A robot arm stands on a 10 mm steel deck, and the deck rests on four points of a mild steel frame. Design the support for one point. The frame's top is z = 0 and the deck's underside is at z 20.

An M6 × 20 screw comes down through the deck at each point. Between frame and deck lies the edge of a plastic shell: underside at z 17, 2.8 mm thick, with a 14 mm hole on the screw's axis. The shell must be carried and kept from lifting, but the deck's load must never pass through the plastic.

When the arm works at peak torque, one support sees about 800 N down or 400 N up. The frame's flange is 31 mm wide, with the screw axis 19 mm from its bend. 1,200 are needed each year.

One stepped post does both jobs. Its 18 mm body ends in a shoulder at 17 mm, where the shell lies on a ring 2 mm wide. A 13 mm neck goes on through the shell's hole to 20 mm and meets the deck. The neck is 0.2 mm taller than the plastic is thick, so steel bears on steel and the shell is held captive without being squeezed.

It is turned from S235 bar in one clamping and can be welded to the frame. An M6 thread runs right through, which is easier to tap than a blind hole, and the screw has 10 mm of engagement. At 800 N the neck's end face carries about 10 MPa. Half-millimetre chamfers at the foot and at the top leave room for the weld and lead the shell's hole over the neck.

The part in FreeCAD (millimetres):

```python
"""Deck support."""

import FreeCAD as App
import Part
from FreeCAD import Vector

DECK_TOP = 330
LEAD = 0.5
DECK_THICK = 10
SHELL_WALL = 3
FRAME_TOP = 300
SUPPORT_D = 18
SUPPORT_NECK = 13
SUPPORT_HIGH = DECK_TOP - DECK_THICK - FRAME_TOP  # the upper shell lies on its shoulder, under the deck
BORE = 6


def spun(points):
    """Revolves a half section of (diameter, z) about z."""
    section = [Vector(d / 2, 0, z) for d, z in points]
    face = Part.Face(Part.makePolygon(section + section[:1]))
    return face.revolve(Vector(0, 0, 0), Vector(0, 0, 1), 360)


shoulder = SUPPORT_HIGH - SHELL_WALL
support = spun([
    (BORE, 0),
    (SUPPORT_D - 2 * LEAD, 0),
    (SUPPORT_D, LEAD),
    (SUPPORT_D, shoulder),
    (SUPPORT_NECK, shoulder),
    (SUPPORT_NECK, SUPPORT_HIGH - LEAD),
    (SUPPORT_NECK - 2 * LEAD, SUPPORT_HIGH),
    (BORE, SUPPORT_HIGH),
])

result = support
Part.show(result)
```
